Closing the back of a computer case 199 wide and 63.4 high, this panel holds sockets against a 45 N push and pull on the DVI plug and a 100 N downward tug on the power plug. In mm from mid-width and underside, seen from outside, M3 case screws sit at ±90 by 6.2 and 57.2, and standard sockets at: mini-DIN (-77, 24.7), (-77, 39.9); D-sub (-39.7, 24.8), (-39.7, 40.7), inserts 25 apart; network (-12.8, 42.3); USB -12.8 and 29 by 22.8 and 31.1; IEEE 1394 (1.5, 24.8); optical (13.1, 24.4); DVI (18.7, 44.7), inserts 32.6 apart; audio 46.9 and 58.9 by 24.7, 35.7 and 46.7; M8 x 0.75 power jack (80, 39.2). Fin channels below 5.6 need air from the end, and 2,000 panels are made yearly.

With so many openings in one flat piece, a turret punch suits 2,000 a year. The sheet is 5052-H32, 1.5 mm thick. The narrowest web, between the network socket and the USB socket below it, is 2 mm. Punching wants at least one thickness, 1.5 mm, or the web bows and twists. A network opening 14 mm high and centred on its socket would leave only 1.2 mm, which is 0.8 of the thickness. So its lower edge lies 0.8 mm higher, at 36.1, which still leaves 0.9 mm below the socket's mouth.

The D-sub and DVI openings have ears 3.2 mm wide over the threaded inserts. Jack posts pass through them and clamp the flanges to the panel, so the 45 N push is shared by two posts.

A plain 1.5 mm sheet would give the power jack only two turns of thread. A collar drawn 1.5 mm inwards makes it four, with no nut.

The case screws sit in 5.6 mm countersinks, 1.1 mm deep, which leave 0.4 mm of straight hole. Between the corners the lower edge is cut back to 5.2 mm, so the fin channels stay open.

CAD program (CadQuery, mm):

```python
"""Rear panel."""

from math import dist, radians, tan
import cadquery as cq

width = 199
height = 63.4
side, corner_r = width / 2, 3
bead_x = 82.2
port_x = 90
port_h = 6.2
m3_clear = 3.4
csk_d = 5.6
rear_t = 1.5
panel_top, panel_bottom, panel_inside_r = 62.1, 5.2, 1.6
panel_screws = [(x, h) for x in (-port_x, port_x) for h in (port_h, height - port_h)]
din_at, din_hole = [(-77, 24.7), (-77, 39.9)], 11.6
vga_at, com_at, dvi_at = (-39.7, 24.8), (-39.7, 40.7), (18.7, 44.7)
dsub_inserts = 25
dvi_inserts = 32.6
lan_at, lan_window = (-12.8, 42.3), (16.8, 13.2)
lan_window_at = (lan_at[0], lan_at[1] + 0.4)  # above the socket's middle, for a 2 mm web over the USB opening
usb_x, usb_h, usb_window = (lan_at[0], 29), (22.8, 31.1), (14.2, 6)
firewire_at, optical_at, optical_window = (1.5, 24.8), (13.1, 24.4), (10, 8.5)
audio_at, audio_hole = [(x, h) for x in (46.9, 58.9) for h in (24.7, 35.7, 46.7)], 8.4
jack_at = (80, 39.2)
jack_d = 8
collar_h = 1.5
window_r = 1.1
on_floor = (True, True, False)


def rounded(corners):
    """A plate from (x, y, radius) corners."""
    plate = cq.Workplane("XY").polyline([c[:2] for c in corners]).close().extrude(rear_t)
    for radius in sorted({c[2] for c in corners} - {0}):
        places = [c[:2] for c in corners if c[2] == radius]
        plate = (
            plate.edges("|Z")
            .filter(lambda e: min(dist((e.Center().x, e.Center().y), p) for p in places) < 0.001)
            .fillet(radius)
        )
    return plate


def mirrored(half):
    return half + [(-x, y, r) for x, y, r in reversed(half)]


panel_foot = [(bead_x - 0.7, panel_bottom, panel_inside_r), (bead_x, 0, corner_r), (side, 0, corner_r)]
panel_ear = [(side, height, corner_r), (bead_x + 1, height, 1), (bead_x - 0.3, panel_top, panel_inside_r)]


def panel_outline():
    return rounded(mirrored(panel_foot + panel_ear))


def d_shape(w, h, r, angle=80):
    foot = w / 2 - h / tan(radians(angle))
    return rounded(mirrored([(foot, -h / 2, r), (w / 2, h / 2, r)]))


def d_window(w, h, inserts, angle=80):
    """The opening for a D-shaped shell, with ears over its 4-40 UNC inserts."""
    ears = cq.Workplane("XY").slot2D(inserts + 3.2, 3.2).extrude(rear_t)
    return d_shape(w, h, 2.2, angle).union(ears)


def keyed(w, h, cut):
    """A rectangle with its lower corners cut off."""
    return cq.Workplane("XY").box(w, h, rear_t, centered=on_floor).edges("|Z and <Y").chamfer(cut)


def shaped_windows():
    """Openings of the rear panel that are neither round nor square, and their places."""
    usb = cq.Workplane("XY").box(*usb_window, rear_t, centered=on_floor).edges("|Z").fillet(window_r)
    return [
        (d_window(20, 11, dsub_inserts), [vga_at, com_at]),
        (d_window(27, 10, dvi_inserts, 90), [dvi_at]),
        (keyed(7.6, 12.5, 2.2), [firewire_at]),
        (usb, [(x, h) for x in usb_x for h in usb_h]),
    ]


part = panel_outline()
for window, places in shaped_windows():
    for x, h in places:
        part = part.cut(window.translate((x, h, 0)))
for size, place in ((lan_window, lan_window_at), (optical_window, optical_at)):
    part = part.pushPoints([place]).rect(*size).cutThruAll()
for d, places in ((din_hole, din_at), (audio_hole, audio_at)):
    part = part.pushPoints(places).circle(d / 2).cutThruAll()

# tapped collar for the DC jack
collar = cq.Workplane("XY", origin=(*jack_at, -collar_h)).circle((jack_d + rear_t) / 2).extrude(collar_h)
part = part.union(collar).pushPoints([jack_at]).circle(jack_d / 2).cutThruAll()

result = (
    part.faces(">Z")
    .workplane(origin=(0, 0, 0))
    .pushPoints(panel_screws)
    .cskHole(m3_clear, csk_d, 90)
)
```
